Compressed air enters a robot-held grinder through this piece, which also fastens the rear of the grinder to its bracket. Zero is the end face of the grinder's steel sleeve, positive outward.

- Sleeve: M24 × 1 internal thread from −11.5 to −4.5, then a 25.1 bore. At its mouth a groove, 27.3 diameter and 2.1 wide, holds a 25 × 1.5 O-ring, already in place.
- Bracket: sheet from 0 to 2.5 with a 25.0 hole, to be centred and clamped against the sleeve.
- Strainer: 22.6 mm cup with a 13.2 opening, its outer face at −10.8, to be kept in.
- Hose end: 3/8 NPT fittings. The shop's lathes cut no taper threads.
- Air: 6.2 bar, 1,218 L/min. Side load 40 N.
- Dealers must be able to hold it with a spanner.
- 300 a year.

Everything here is round except the spanner grip, so it is turned from 6061 bar and two flats are milled, 27 mm across.

The O-ring is the awkward neighbour, because a thread pushed through it could cut it. The M24 thread is smaller than the sealing land and passes clear. Behind it an 18 degree lead-in, rounded at the top, lifts the ring onto a 24.9 land. The gap left in the groove is 1.2 mm, which squeezes the 1.5 cord by 20%. The same land runs on through the sheet and centres the bracket within 0.1, and a 32 mm shoulder clamps it.

Air pushes outward with 0.62 × 585 mm² = 363 N, little for 6 mm of M24 thread. The tip stops 0.3 mm from the strainer's face and keeps it in. The 12 mm bore passes the air at about 25 m/s. The hose thread is 3/8-18 NPSC, which is straight and seals on NPT fittings with sealant.

CAD program (OpenSCAD, mm):

```openscad
// Inlet adapter. z runs outward, and the sleeve's end face, the brief's zero, is at z = 151.

$fn = 96;
eps = 0.01;

SLEEVE_END = 151;
ADAPTER_THREAD = 24;
ADAPTER_THREAD_L = 6;
ADAPTER_LAND_D = 24.9;
RING_LEAD_ANGLE = 18;
RING_LEAD_R = 1;
ADAPTER_D = 32;
ADAPTER_END = 187;
ADAPTER_FLATS = 27;
ADAPTER_FLATS_L = 13;
ADAPTER_TIP = 140.5;
ADAPTER_BORE = 12;
NPT_D = 17;
NPT_L = 12;
NPT_RELIEF = 3;
SHEET_T = 2.5;
CRADLE_REAR = SLEEVE_END + SHEET_T;

THREAD_CHAMFER = 0.8;
SHOULDER_CHAMFER = 0.3;
END_CHAMFER = 0.5;

// root diameter, from, width
ADAPTER_RELIEF = [ADAPTER_THREAD - 1.6, ADAPTER_TIP + ADAPTER_THREAD_L, 1.5];
RING_LEAD_FROM = ADAPTER_RELIEF[1] + ADAPTER_RELIEF[2];
RING_LEAD_TO = RING_LEAD_FROM + (ADAPTER_LAND_D - ADAPTER_THREAD) / 2 / tan(RING_LEAD_ANGLE);

// The section of a turned groove, as [root diameter, from, width].
module groove(row) {
    translate([row[0] / 2, row[1]])
        square([5, row[2]]);
}

// What two spanner flats take off, square to y.
module flats(across, z, length) {
    for (side = [-1, 1])
        translate([-30, side * (across / 2 + 10) - 10, z])
            cube([60, 20, length + eps]);
}

// The rounded corner where the ring's lead-in meets the land.
RING_LEAD_ARC = [
    for (i = [0 : 6])
        let (a = -RING_LEAD_ANGLE * (1 - i / 6))
        [ADAPTER_LAND_D / 2 - RING_LEAD_R + RING_LEAD_R * cos(a),
         RING_LEAD_TO + RING_LEAD_R * tan(RING_LEAD_ANGLE / 2) + RING_LEAD_R * sin(a)]
];

ADAPTER_OUT = concat(
    [
        [ADAPTER_THREAD / 2 - THREAD_CHAMFER, ADAPTER_TIP],
        [ADAPTER_THREAD / 2, ADAPTER_TIP + THREAD_CHAMFER],
        [ADAPTER_THREAD / 2, RING_LEAD_FROM]
    ],
    RING_LEAD_ARC,
    [
        [ADAPTER_LAND_D / 2, CRADLE_REAR],
        [ADAPTER_D / 2 - SHOULDER_CHAMFER, CRADLE_REAR],
        [ADAPTER_D / 2, CRADLE_REAR + SHOULDER_CHAMFER],
        [ADAPTER_D / 2, ADAPTER_END - END_CHAMFER],
        [ADAPTER_D / 2 - END_CHAMFER, ADAPTER_END]
    ]
);
NPT_FLOOR = ADAPTER_END - NPT_L - NPT_RELIEF;
// The bore, from the outer end back to the tip.
ADAPTER_IN = [
    [NPT_D / 2, ADAPTER_END],
    [NPT_D / 2, NPT_FLOOR],
    [ADAPTER_BORE / 2, NPT_FLOOR],
    [ADAPTER_BORE / 2, ADAPTER_TIP]
];

module adapter() {
    difference() {
        rotate_extrude()
            difference() {
                polygon(concat(ADAPTER_OUT, ADAPTER_IN));
                groove(ADAPTER_RELIEF);
            }
        flats(ADAPTER_FLATS, ADAPTER_END - ADAPTER_FLATS_L, ADAPTER_FLATS_L);
    }
}

adapter();
```
